Depot staff often open the rear hatch of an outdoor robot, and this part must seal it to IP54 each time it is shut. The flat hatch is 2 mm aluminium sheet, like the wall behind it, measures 294 x 124 mm and covers an opening of 250 x 84 mm, both with 10 mm corners and one centre; M4 screws pull it down at x ±136 and ±45.3 with y ±52, and at x ±136 with y 0. A hundred are needed a year, for -20 to 60 °C.

Both faces are flat sheet, but the screws are up to 91 mm apart, and only a soft ring seals between them. It is closed-cell EPDM foam 3 mm thick, squeezed to 2 mm, which stands weather and frost and recovers after repeated opening. To squeeze 1 mm solid EPDM to 0.85 mm takes at least 0.5 MPa, or 10 N per mm of length on a 20 mm width, which would bow an equally wide strip of the hatch by 1.9 mm between two screws. So solid rubber would be squeezed only near the screws.

At about 0.05 MPa the foam bows the strip by only 0.2 mm, so 0.8 mm of its 1 mm squeeze remains midway between two screws, and 0.6 mm if the wall bows as much. Ten aluminium spacers, 8 mm across and 2 mm high with a 4.5 mm bore, stop the squeeze at the screws. Ring and spacers are glued to the hatch, so that they come off with it.

The hatch's designer is asked to add the spacers, and to change the screws from M4x8 to M4x10 with a 1 mm bonded seal under each head. The clinch nuts behind the wall are open to the inside, and without the seals water could follow the threads in. Seal, hatch and spacer take 5 mm of the screw, wall and nut another 4 mm, so M4x8 would be too short.

The ring fills the whole overlap, 22 mm wide at the ends and 20 mm along the top and bottom. The ten 8.2 mm holes lie in the middle of that width, so at least 5.9 mm of foam remains on either side of each spacer. The spacers also hold the ring in place once the hatch is shut.

It is cut by laser from sheet. At 100 a year a cutting die isn't needed.

The model, in OpenSCAD:

```openscad
// Hatch gasket.

$fn = 96;

foam_t = 3;  // free; squeezed to 2
limiter_hole = 8.2;  // for the spacers that stop the squeeze
hatch = [294, 124];
hatch_opening = [250, 84];
hatch_screws = [136, 52];
corner_r = 10;

hatch_holes = [
    for (i = [-1, -1/3, 1/3, 1], j = [-1, 1]) [i * hatch_screws.x, j * hatch_screws.y],
    for (i = [-1, 1]) [i * hatch_screws.x, 0]
];

module rounded(size, r) {
    offset(r = r)
        square([size.x - 2 * r, size.y - 2 * r], center = true);
}

linear_extrude(height = foam_t)
    difference() {
        rounded(hatch, corner_r);
        rounded(hatch_opening, corner_r);
        for (p = hatch_holes)
            translate(p) circle(d = limiter_hole);
    }
```
